An air cap for a fog nozzle: it forms the ring through which 45 l/min of air leaves round the liquid's needle. Technicians take it off from the front for cleaning. 400 a year; it stands in peroxide mist.

Datum: end face of the stainless nozzle's nose, z forward. Behind it are a spigot, Ø14.46 and 5 long, and then an M16 × 1 thread; a nut begins at z −10. Two air holes, Ø3.2, open in the end face 4.6 mm off the axis. The needle is Ø1.4 and ends at z 6.3. At its root is a hexagon, 6 across flats, up to z 2.5, then a cone to z 3.6.

The ring must have 1.6 mm² and stay even within 0.05 mm. Air is at 2.5 bar, 3.5 at most, and may leave only by the ring. The cap sits in a fixed Ø28 hole, so a spanner can't get round it.

For 1.6 mm² round a 1.4 mm needle the jet must be 2 mm, which leaves a ring 0.30 mm wide. To keep it even, the cap is centred by a Ø14.5 bore on the spigot, with 0.04 mm of play. Bore, thread and jet are turned in one chucking from the back. The thread only pulls the cap against the nose's end face.

A Ø12.6 chamber takes in both air holes, which reach radius 6.2, and clears the needle's hexagon. The front face is 6 mm ahead of the nose, so the needle stands out by 0.3 mm.

An O-ring of 1 mm cord lies in a groove 0.75 mm deep in the bore, squeezed by a quarter.

Outside it is Ø27, 0.5 mm clear of the hole round it. Four blind holes in the front take a pin spanner.

Aluminium 6061 doesn't gall on the stainless thread as stainless might. It is hard anodised against the mist, with the bores masked to keep their size.

The model, in OpenSCAD:

```openscad
// Bezel: the air cap, from its back at z = 0, with z forward. The nose's end face, the brief's datum, lies at z = 9.5 here.

$fn = 96;
eps = 0.01;

NOSE_D = 16;
NOSE_PITCH = 1;
SPIGOT_BORE = 14.5;
GROOVE_W = 1.5;
GROOVE_DEEP = 0.75;
JET_D = 2;
BEZEL_D = 27;
BEZEL_L = 15.5;
BEZEL_EDGE = 0.8;
BEZEL_HOLE_R = 9;
BEZEL_HOLE = [4, 2.5];  // diameter, depth

// from its back
BEZEL_SEAT = 9.5;
BEZEL_THREAD = 4.5;
BEZEL_CORE = 6;
BEZEL_GROOVE = 6.8;
CHAMBER_D = 12.6;
CHAMBER_L = 11;

// A blind hole from z = 0 down, with the drill's point.
module drilled(d, deep) {
    rotate_extrude()
        polygon([
            [0, eps],
            [0, -deep - d / 2 / tan(59)],
            [d / 2, -deep],
            [d / 2, eps]
        ]);
}

// A bore from the back, up to z = deep.
module bore(d, deep) {
    translate([0, 0, -eps])
        cylinder(d = d, h = deep + eps);
}

module blank() {
    rotate_extrude()
        polygon([
            [0, 0],
            [BEZEL_D / 2, 0],
            [BEZEL_D / 2, BEZEL_L - BEZEL_EDGE],
            [BEZEL_D / 2 - BEZEL_EDGE, BEZEL_L],
            [0, BEZEL_L]
        ]);
}

module bezel() {
    difference() {
        blank();
        bore(NOSE_D, BEZEL_THREAD);
        bore(NOSE_D - NOSE_PITCH, BEZEL_CORE);
        bore(SPIGOT_BORE, BEZEL_SEAT);
        translate([0, 0, BEZEL_GROOVE])
            cylinder(r = SPIGOT_BORE / 2 + GROOVE_DEEP, h = GROOVE_W);
        rotate([180, 0, 0])
            drilled(CHAMBER_D, CHAMBER_L);
        bore(JET_D, BEZEL_L + eps);
        // for a pin spanner
        for (a = [45 : 90 : 315])
            rotate([0, 0, a])
                translate([BEZEL_HOLE_R, 0, BEZEL_L])
                    drilled(BEZEL_HOLE[0], BEZEL_HOLE[1]);
    }
}

bezel();
```
